Glass-braided leads run across the hot outside of an oven chamber to its heaters and its temperature probe. They need small holders that keep them off the metal.

- Each holder carries one sleeved bundle, which needs a 4.6 mm opening, with its middle 15 mm above the surface.
- Fourteen sit on 0.8 mm stainless 304 plates that cover the heaters, and one on a 3 mm stainless 316L wall.
- The back of that metal must stay smooth, as it presses on a heater or lines the vacuum chamber.
- Nothing may stand more than 32 mm above the surface, because the chamber slides into its cabinet with them fitted.
- The surface runs at 250 °C or more. The load is only the leads' weight, over spans up to 145 mm.
- 12,000 a year.

Leads at 15 mm from a surface of 250 °C call for a metal holder with a small foot. At 12,000 a year it pays to stamp it from strip in a progressive die, complete in one piece.

The strip is stainless 304, 8 mm wide and 0.8 mm thick. It needs no coating in the heat and spot welds to both stainless surfaces.

A flat foot turns up into a single upright, and the top of the upright is curled through 270° into an eye of 4.6 mm bore. The eye's centre is 15 mm above the underside of the foot, so in the eye the bundle stays at least 12.7 mm off the metal. Midway along a span of 145 mm, 1 mm of slack lets it sag by about 7 mm, which still leaves 5 mm. The quarter left open gives a 2.3 mm gap beside the upright.

The foot runs back under the eye and 6.2 mm beyond it, where a welding electrode can come straight down. The whole clip is 18.1 mm high, well inside the 32 mm allowed.

The heaters' leads carry 220 V, and a square, sheared edge in the eye can wear through their glass braid as the chamber grows and shrinks. So the strip's edges are rounded to at least 0.2 mm, along both sides and across the end of the curl. The die coins them while the blank is still flat, so the clip needs no second operation.

CAD program (CadQuery, mm):

```python
"""Lead clip. Spot welded on a clamp plate or a wall, its eye holds a sleeved bundle of leads off the hot metal."""

import math

import cadquery as cq

PLATE_T = 0.8
CLIP_W = 8
CLIP_FOOT = 12
CLIP_RISE = 15
CLIP_EYE = 4.6
CLIP_CURL = 270
CLIP_EDGE = 0.2  # least radius of the coined edges


def on_eye(radius, angle):
    """A point of the section, at an angle round the middle of the eye."""
    a = math.radians(angle)
    return radius * math.cos(a), CLIP_RISE + radius * math.sin(a)


inner = CLIP_EYE / 2
outer = inner + PLATE_T
heel = (inner + outer) / 2 - CLIP_FOOT

# The section of the sheet: foot, bend of inside radius PLATE_T, riser and eye
result = (
    cq.Workplane("YZ")
    .moveTo(heel, 0)
    .lineTo(outer - 2 * PLATE_T, 0)
    .tangentArcPoint((outer, 2 * PLATE_T), relative=False)
    .lineTo(outer, CLIP_RISE)
    .threePointArc(on_eye(outer, CLIP_CURL / 2), on_eye(outer, CLIP_CURL))
    .lineTo(*on_eye(inner, CLIP_CURL))
    .threePointArc(on_eye(inner, CLIP_CURL / 2), (inner, CLIP_RISE))
    .lineTo(inner, 2 * PLATE_T)
    .tangentArcPoint((inner - PLATE_T, PLATE_T), relative=False)
    .lineTo(heel, PLATE_T)
    .close()
    .extrude(CLIP_W / 2, both=True)
)

# Coined edges, which spare the leads' braid: along both sides of the strip, and across the end of the curl
curl_end = result.faces(cq.selectors.NearestToPointSelector((0, *on_eye(inner, CLIP_CURL)))).edges("|X")
result = result.faces("|X").edges().add(curl_end).fillet(CLIP_EDGE)
```
